We need the outer wall for one side of a wheel housing's upper half. With the wheel's axis as origin, the housing's outline rises at 1,250 mm to the side up to 760 mm high, slopes in to 810 mm at a height of 1,270 mm, then runs level to the middle, where the opposite wall meets it. The wall fits between two face plates 380 mm apart. Behind the slope, centred at 887 mm across and up, sits a roller that must be set by hand, and a chain that needs grease. A cover over that spot takes four M6 screws, 330 mm apart along the slope and 260 mm across. The lower housing is joined by six M10 bolts at heights of 50 and 120 mm, in columns 100 mm apart. They carry about 9 kN of lift. 160 a year.

I make the wall in one piece from the axis line to the crown. Three separate plates would need two more long seams, right where the outline has to match the face plates. It is 10 mm S235, laser cut and bent twice, by about 41° and 49°, with a 15 mm inside radius.

The slope is 674 mm long, so a hatch 240 mm along it and 280 mm across stays well away from both bends. It leaves 50 mm of wall at each edge, enough for the cover to sit on, and lets a hand and spanner reach the roller.

The M6 and M10 holes are tapped straight into the wall, since nuts inside couldn't be held once the housing is shut. Ten millimetres gives an M10 one diameter of thread, and each bolt sees only 9/6 = 1.5 kN.

The model, in CadQuery:

```python
"""Shoulder wall."""

import cadquery as cq

Z = cq.Vector(0, 0, 1)
SIDES = (1, -1)
BED_W = 2500
HEAD_W, HEAD_D, HEAD_TOP, HEAD_SHOULDER, HEAD_CROWN, SKIN = BED_W, 400, 1270, 760, 810, 10
WALL_BEND = 15
HEAD_IN = HEAD_D - 2 * SKIN
SHOULDER = [(HEAD_W / 2, 0), (HEAD_W / 2, HEAD_SHOULDER), (HEAD_CROWN, HEAD_TOP), (0, HEAD_TOP)]
SPLICE_BOLTS = [(y, z) for y in (-100, 0, 100) for z in (50, 120)]
COVER_L = 270
HATCH = (240, 280)
COVER_SCREWS = [(u * (COVER_L / 2 + 30), v * 130) for u in SIDES for v in SIDES]


def strip(profile, t, r, width):
    """Folded sheet that lies to the left of a line of left-turning corners; r is the inner radius."""
    points = [cq.Vector(*p) for p in profile]
    lefts = [Z.cross(b - a).normalized() for a, b in zip(points, points[1:])]
    others = [
        points[0] + lefts[0] * t,
        *[p + (a + b) * (t / (1 + a.dot(b))) for p, a, b in zip(points[1:], lefts, lefts[1:])],
        points[-1] + lefts[-1] * t,
    ]
    sheet = cq.Workplane("XY").polyline(points + others[::-1]).close().extrude(width / 2, both=True)
    for outer, inner in zip(points[1:-1], others[1:-1]):
        sheet = sheet.edges(cq.selectors.NearestToPointSelector(outer.toTuple())).fillet(r + t)
        sheet = sheet.edges(cq.selectors.NearestToPointSelector(inner.toTuple())).fillet(r)
    return sheet


CORNER_WAY = (cq.Vector(*SHOULDER[2]) - cq.Vector(*SHOULDER[1])).normalized()
CORNER = (cq.Vector(*SHOULDER[1]) + cq.Vector(*SHOULDER[2])) * 0.5
CORNER_OUT = CORNER_WAY.cross(Z)

wall = strip(SHOULDER, SKIN, WALL_BEND, HEAD_IN)

corner_plane = cq.Plane(origin=CORNER, xDir=CORNER_WAY, normal=CORNER_OUT)
hatch = (
    cq.Workplane(corner_plane)
    .placeSketch(cq.Sketch().rect(*HATCH).vertices().fillet(20))  # to grease the chain and set the roller
    .extrude(-SKIN)
)
cover_screws = cq.Workplane(corner_plane).pushPoints(COVER_SCREWS).circle(3).extrude(-SKIN)
splice_bolts = (
    cq.Workplane("YZ", origin=(HEAD_W / 2, 0, 0))
    .pushPoints([(z, y) for y, z in SPLICE_BOLTS])
    .circle(10 / 2)
    .extrude(-SKIN)
)

result = wall.cut(hatch).cut(cover_screws).cut(splice_bolts)
```
